This piece closes the right front side (right as seen from ahead, at +x) of a drone's electronics bay, between two plates 35 mm apart, and holds one side of the pilot's camera. From the aircraft's centre, nose at −y, and the lower plate's top, 5 mm pillars stand at (22, −56) and (22, −114), an antenna fitting with an 8 mm hexagon hangs from the upper plate at (37, −66), and a transmitter cradle inside reaches x 20.8 from y −99 to −58, from z 13 upward. The camera's side face lies at x 10.5, with an M2 thread on its pivot at y −121, z 12 and another 5.5 mm below that; it must tilt up from 0 to 40° by hand and stay there, in an outdoor airflow that also cools the bay, on fifty aircraft a year.

A thin wall, a thick camera mount and a bulge round the antenna fitting make an awkward shape for cutting. At fifty a year I print it in PA12 powder as one piece.

It needs no screws of its own. Holes of 5.4 mm slide over the two pillars, and the plates trap it. At the full 35 mm there would be no room for the print's spread of about ±0.3 mm, and a tall piece would hold the plates off their pillars. So I make it 34 mm high, which leaves 0.7 to 1.3 mm under the upper plate. Loose in that gap, the camera would rattle. A piece of closed-cell foam tape, 8 × 4 mm and 2 mm thick, is therefore stuck on top of the camera mount, between the camera's side and the pillar's hole and flush with the mount's rear edge. The upper plate squeezes it by 0.7 to 1.3 mm, and it holds the cheek down on the lower plate.

The wall is 1.6 mm thick and swings out round the antenna fitting. A 17 × 22 mm opening lets in cooling air.

At the camera the cheek is solid, with a pocket that leaves 3.5 mm under the screw heads. The nylon can then be squeezed against the camera's side for friction. The pivot hole is 2.4 mm. The second screw runs in an arc of 5.5 mm radius whose ends stop the tilt. The arc is shortened by the screw's play, so the stops fall at 0 and 40°.

The model, in CadQuery:

```python
"""Right cheek. Camera cheek and side wall in one; it slides over two standoffs and stands on z = 0."""

import math
import cadquery as cq

SLEEVE_WALL = 1
FLOOR_T, POST_H, ROOF_T, SPACER_H = 4, 74, 4, 12
PLATE_T = 3
BAY_H = 35
FLOOR_Z = SLEEVE_WALL
POST_Z = FLOOR_Z + FLOOR_T
ROOF_Z = POST_Z + POST_H
SPACER_Z = ROOF_Z + ROOF_T
BOTTOM_Z = SPACER_Z + SPACER_H
BAY_Z = BOTTOM_Z + PLATE_T
STANDOFF_X = 22
STANDOFF_YS = (56, 114)
SMA_AT = (37, -66)
WALL_T, WALL_SLEEVE_D, WALL_BORE = 1.6, 8, 5.4
CAMERA_Y = -121
CAMERA_Z = 110
CAMERA_RANGE = (0, 40)
CAMERA_HALF = 10.5
CHEEK_T = 3.5
CAMERA_STOP_R = 5.5
CAMERA_HOLE = 2.4
CHEEK_GAP = 1  # under the upper plate, for the print's spread; 2 mm foam tape on top takes up the play
CHEEK_H = BAY_H - CHEEK_GAP
CHEEK_ROWS = [(0, -123), (9, -134), (14, -134), (24, -128), (CHEEK_H, -117)]  # height, tip
CHEEK_POCKET = [(2.8, 7.5, 2.7), (-8.8, -4, 2.7), (-4, -8.5, 2.7), (2.8, -8.5, 2.7)]  # for the screw heads, from the pivot
CHEEK_INLET, CHEEK_TIE_SLOT = ((-98, 18), (17, 22)), ((-81, 27), (6, 2.5))  # middle (y, height) and size


def outline(plane, corners):
    """A closed wire on a workplane through corners (x, y, radius), each rounded by its own radius."""
    points = [cq.Vector(x, y, 0) for x, y, _ in corners]
    for i, (_, _, radius) in enumerate(corners):
        corner = points[i]
        back = (points[i - 1] - corner).normalized()
        ahead = (points[(i + 1) % len(points)] - corner).normalized()
        half = back.getAngle(ahead) / 2
        start = corner + back * (radius / math.tan(half))
        end = corner + ahead * (radius / math.tan(half))
        plane = plane.lineTo(start.x, start.y) if i else plane.moveTo(start.x, start.y)
        if radius:
            middle = corner + (back + ahead).normalized() * (radius / math.sin(half) - radius)
            plane = plane.threePointArc((middle.x, middle.y), (end.x, end.y))
    return plane.close()


def polar(radius, angle):
    """The point at a radius and an angle in degrees."""
    return radius * math.cos(math.radians(angle)), radius * math.sin(math.radians(angle))


front, rear = (STANDOFF_X, -STANDOFF_YS[1]), (STANDOFF_X, -STANDOFF_YS[0])
ear_x, ear_y = SMA_AT

cheek = cq.Solid.makeLoft(
    [
        cq.Wire.makePolygon(
            [
                cq.Vector(x, y, z)
                for x, y in [(CAMERA_HALF, -110), (CAMERA_HALF, tip), (CAMERA_HALF + 2.5, tip), (24, -118.5), (26.2, -115), (26.2, -110)]
            ],
            close=True,
        )
        for z, tip in CHEEK_ROWS
    ],
    True,
)

# side wall, WALL_T thick, with a bend around the SMA ear; its middle line is rounded by 6
t = WALL_T / 2
low, high, out = ear_y - 6.1, ear_y + 6.1, ear_x + 6.1
lean = (27.3 - 25.3) / (low + 112)
side = t * math.hypot(1, lean)
wall = outline(
    cq.Workplane("XY"),
    [
        (25.3 + side, -112, 0),
        (25.3 + side + lean * (low - t + 112), low - t, 6 - t),
        (out + t, low - t, 6 + t),
        (out + t, high + t, 6 + t),
        (27, high + t, 0),
        (27, high - t, 0),
        (out - t, high - t, 6 - t),
        (out - t, low + t, 6 - t),
        (25.3 - side + lean * (low + t + 112), low + t, 6 + t),
        (25.3 - side, -112, 0),
    ],
).extrude(CHEEK_H)

# rear sleeve and its link to the wall
sleeve = cq.Workplane("XY").pushPoints([rear]).circle(WALL_SLEEVE_D / 2).extrude(12)
dx, dy = rear[0] - 28, rear[1] - high
link = (
    cq.Workplane("XY")
    .pushPoints([(28 + dx / 2, high + dy / 2)])
    .slot2D(math.hypot(dx, dy) + 2.5, 2.5, math.degrees(math.atan2(dy, dx)))
    .extrude(12)
)
bores = cq.Workplane("XY").pushPoints([front, rear]).circle(WALL_BORE / 2).extrude(CHEEK_H)

inlet_plane = cq.Workplane("YZ", origin=(STANDOFF_X, 0, 0))
inlet = inlet_plane.pushPoints([CHEEK_INLET[0]]).rect(*CHEEK_INLET[1]).extrude(7).edges("|X").fillet(2)
tie_slot = (
    cq.Workplane("YZ", origin=(STANDOFF_X, 0, 0))
    .pushPoints([CHEEK_TIE_SLOT[0]])
    .slot2D(*CHEEK_TIE_SLOT[1])
    .extrude(7)
)

pivot = (CAMERA_HALF + CHEEK_T, CAMERA_Y, CAMERA_Z - BAY_Z)
pocket = outline(cq.Workplane("YZ", origin=pivot), CHEEK_POCKET).extrude(15)
pivot_hole = cq.Workplane("YZ", origin=pivot).circle(CAMERA_HOLE / 2).extrude(-CHEEK_T)

play = math.degrees((CAMERA_HOLE - 2) / 2 / CAMERA_STOP_R)
first, last = -90 - CAMERA_RANGE[1] + play, -90 - play
middle = (first + last) / 2
outer, inner = CAMERA_STOP_R + CAMERA_HOLE / 2, CAMERA_STOP_R - CAMERA_HOLE / 2
swing = (
    cq.Workplane("YZ", origin=pivot)
    .moveTo(*polar(outer, first))
    .threePointArc(polar(outer, middle), polar(outer, last))
    .tangentArcPoint(polar(inner, last), relative=False)
    .threePointArc(polar(inner, middle), polar(inner, first))
    .tangentArcPoint(polar(outer, first), relative=False)
    .close()
    .extrude(-CHEEK_T)
)

result = (
    cq.Workplane(obj=cheek)
    .union(wall)
    .union(sleeve.union(link))
    .cut(bores)
    .cut(inlet)
    .cut(tie_slot)
    .cut(pocket)
    .cut(pivot_hole)
    .cut(swing)
)
```
